Holds the outer ring of a table bearing in its housing, and houses a dust wiper. Heights are from the bearing's outer face, positive toward the table.

1. Bearing outer ring: 32 mm outside, 29.5 mm inside. Its width may be 0.12 mm under nominal, and it must still be clamped.
2. Housing recess: 41.5 mm across, floor at −0.25, rim at +2.
3. Four M2.5 button screws on a 36 mm circle, equally spaced; the heads may stand above the rim.
4. The table's hub, 23 mm in diameter, turns inside; the table's underside is at +2.5, with a groove over the screw heads up to +3.9.
5. Rubber wiper: 29.36 mm outside, body 1.2 mm thick, to be gripped on its outside and kept from moving outward. Its lip needs an opening of at least 27 mm.
6. Outward pull on the bearing: 30 N.

Yearly quantity 3,000.

A flat ring with one step is quick lathe work, so it is turned from free-cutting steel tube, drilled in a jig and zinc plated.

It is 2 mm thick, flush with the housing rim. It must bear on the bearing and not on the recess floor. The 0.25 mm gap below it is still 0.13 mm with the narrowest bearing, so the screws always clamp the ring.

The outside is 41.3 mm, which leaves 0.2 mm in the recess. A rebate on the bearing side, 29 mm across and 1.4 mm deep, grips the wiper by 0.36 mm on diameter. The remaining 0.6 mm lip, 28 mm in bore, keeps the wiper from creeping outward and leaves its working edge free. Outside its chamfer the bearing face starts at 29.4 mm diameter, and so covers the outer ring. Four 2.9 mm holes pass the screws.

CAD program (CadQuery, mm):

```python
"""Ring collar."""

import cadquery as cq

fine_edge = 0.2
lead_in = 0.5
trim = 5  # degrees by which each end of the table's swing can be set, each way
ring_od, ring_id, ring_t = 41.3, 28, 2
rebate_d, rebate_depth = 29, 1.4
load_circle = 36
ring_clearance = 2.9

access_angle = 45

ring = (
    cq.Workplane("XZ")
    .polyline([
        (ring_od / 2 - lead_in, 0),
        (ring_od / 2, lead_in),
        (ring_od / 2, ring_t),
        (ring_id / 2, ring_t),
        (ring_id / 2, rebate_depth),
        (rebate_d / 2, rebate_depth),
        (rebate_d / 2, fine_edge),
        (rebate_d / 2 + fine_edge, 0),
    ])
    .close()
    .revolve(360, (0, 0), (0, 1))
)

# under the table's access holes when it stands 5 degrees short of the counterclockwise end of its swing, as seen on its face
ring_screws = (
    cq.Workplane("XY")
    .polarArray(load_circle / 2, access_angle - trim, 360, 4)
    .circle(ring_clearance / 2)
    .extrude(ring_t)
)

result = ring.cut(ring_screws)
```
